The last reducer of a robot's wrist stands in the open behind the tool. This ring fixes it to the wrist and shields it.

Positions are along the tool axis, from the wrist's tilt axis.
- Reducer: flange Ø79 from 56 to 64, with six holes on a 71 mm circle; body Ø60 from there to 82.
- Behind it is a round plate of Ø87, face at 56. Six M4 × 50 screws pass through ring, flange and plate into threads that begin at 38 and are 13 deep.
- The tool flange, Ø90, turns from 83 onward.
- The ring must clamp the reducer's flange and not sit on the plate.
- Bending at the reducer: up to 74 N m.
- Splashes, dust and knocks from workpieces. It is carried at full reach, so keep it light. 300 a year.

The ring is round and light and has one pattern of holes, so it is turned from 6061 tube, drilled on the mill and painted.

Inside it steps from Ø79.04, round the reducer's flange, to Ø60.6, round its body. The step at 64 presses on the flange. The skirt behind it ends at 56.3, 0.3 mm short of the plate, so all of the screws' force goes into the reducer.

Outside it is Ø87, flush with the plate, and narrows to Ø82 at 81, which leaves 2 mm to the turning tool flange. The screw heads bear at 76, sunk 5 mm, so they stay clear of it too. M4 × 50 screws then reach 26, with 12 mm in the threads. At 74 N m each carries at most 2 × 74 / (6 × 0.0355) = 0.7 kN.

The counterbores leave only 1.2 mm of wall towards the reducer, which is enough for a shield.

CAD program (build123d, mm):

```python
"""J6 nose. Clamps and shields the J6 reducer; z is the distance from the wrist's tilt axis."""

import math
from collections import namedtuple
from build123d import *

FIT = 0.04  # play of a pilot in its bore
Thread = namedtuple("Thread", "pitch drill clear spot head key")
METRIC = {3: Thread(0.5, 2.5, 3.4, 6.5, 5.5, 2.5), 4: Thread(0.7, 3.3, 4.5, 8, 7, 3), 5: Thread(0.8, 4.2, 5.5, 10, 8.5, 4), 6: Thread(1, 5, 6.6, 11, 10, 5),
          8: Thread(1.25, 6.8, 9, 15, 13, 6), 10: Thread(1.5, 8.5, 11, 18, 16, 8), 12: Thread(1.75, 10.2, 13.5, 20, 18, 10), 16: Thread(2, 14, 18, 26, 24, 14)}
Reducer = namedtuple("Reducer", "flange flange_t body body_h spigot spigot_h out out_h pcd holes screw out_screw")
J6_REDUCER = Reducer(79, 8, 60, 26, 62, 12, 45, 29, 71, 6, 4, 4)
TILT_R = 43.5
J6_SEAT = 56
J6_NOSE = 81


def top(z, x=0, y=0):
    return Plane((x, y, z), (1, 0, 0), (0, 0, 1))


def polar(r, angle):
    return r * math.cos(math.radians(angle)), r * math.sin(math.radians(angle))


def ring(pcd, count, start=0):
    return [polar(pcd / 2, start + 360 * k / count) for k in range(count)]


def on(plane, spots):
    return [plane.from_local_coords(Vector(*spot)) for spot in spots]


def places(plane, points):
    """Where the points fall on the plane, each as a place that looks the plane's way."""
    return [plane.location * Pos(p.X, p.Y) for p in (plane.to_local_coords(Vector(q)) for q in points)]


def outline(points, r=0):
    """A polygon with round corners; a third number gives a corner its own radius."""
    edges, ends = [], []
    for before, here, after in zip([points[-1], *points], points, [*points[1:], points[0]]):
        p, radius = Vector(*here[:2]), here[2] if len(here) > 2 else r
        u, v = (Vector(*before[:2]) - p).normalized(), (Vector(*after[:2]) - p).normalized()
        half = math.radians(u.get_angle(v)) / 2
        ends.append((p + u * (radius / math.tan(half)), p + v * (radius / math.tan(half))))
        if radius:
            edges.append(Edge.make_three_point_arc(ends[-1][0], p + (u + v).normalized() * (radius / math.sin(half) - radius), ends[-1][1]))
    edges += [Edge.make_line(a[1], b[0]) for a, b in zip(ends, [*ends[1:], ends[0]]) if (a[1] - b[0]).length > 1e-6]
    return upright(Face(Wire(edges)))


def upright(face):
    return face if face.normal_at().Z > 0 else -face


def spun(plane, profile, r=0):
    """A profile of (radius, height) or (radius, height, corner radius), revolved about the plane's normal."""
    return Solid.revolve(Plane.XZ * outline(profile, r), 360, Axis.Z).moved(plane.location)


def cut(*shapes):
    add(list(shapes), mode=Mode.SUBTRACT)


def drilled(plane, points, m, depth, sunk=0, spot=None):
    """Clearance holes for screws whose heads bear on the plane; sunk: how high the counterbore rises."""
    r, s = METRIC[m].clear / 2, (spot or METRIC[m].spot) / 2
    hole = spun(Plane.XY, [(0, -depth - 0.5 - 0.364 * r), (r, -depth - 0.5), *([(r, 0), (s, 0), (s, sunk), (0, sunk)] if sunk else [(r, 1), (0, 1)])])
    cut(*[hole.moved(place) for place in places(plane, points)])


def turned(plane, outside, inside):
    """A turned body: both profiles are (diameter, height), from the lower end to the upper."""
    add(spun(plane, [(d / 2, h) for d, h in outside + inside[::-1]]))


def case_holes(reducer):
    return ring(reducer.pcd, reducer.holes, 180 / reducer.holes)


J6_CLAMP = J6_NOSE - 5

low, seat, step = J6_SEAT + 0.3, J6_REDUCER.flange + FIT, J6_SEAT + J6_REDUCER.flange_t
with BuildPart() as nose:
    turned(Plane.XY, [(2 * TILT_R - 1, low), (2 * TILT_R, low + 0.5), (2 * TILT_R, J6_NOSE - 9), (2 * TILT_R - 5, J6_NOSE)],
           [(seat + 1, low), (seat, low + 0.5), (seat, step), (J6_REDUCER.body + 0.6, step), (J6_REDUCER.body + 0.6, J6_NOSE)])
    drilled(top(J6_CLAMP), on(Plane.XY, case_holes(J6_REDUCER)), 4, J6_CLAMP - step, sunk=6)

result = nose.part
```
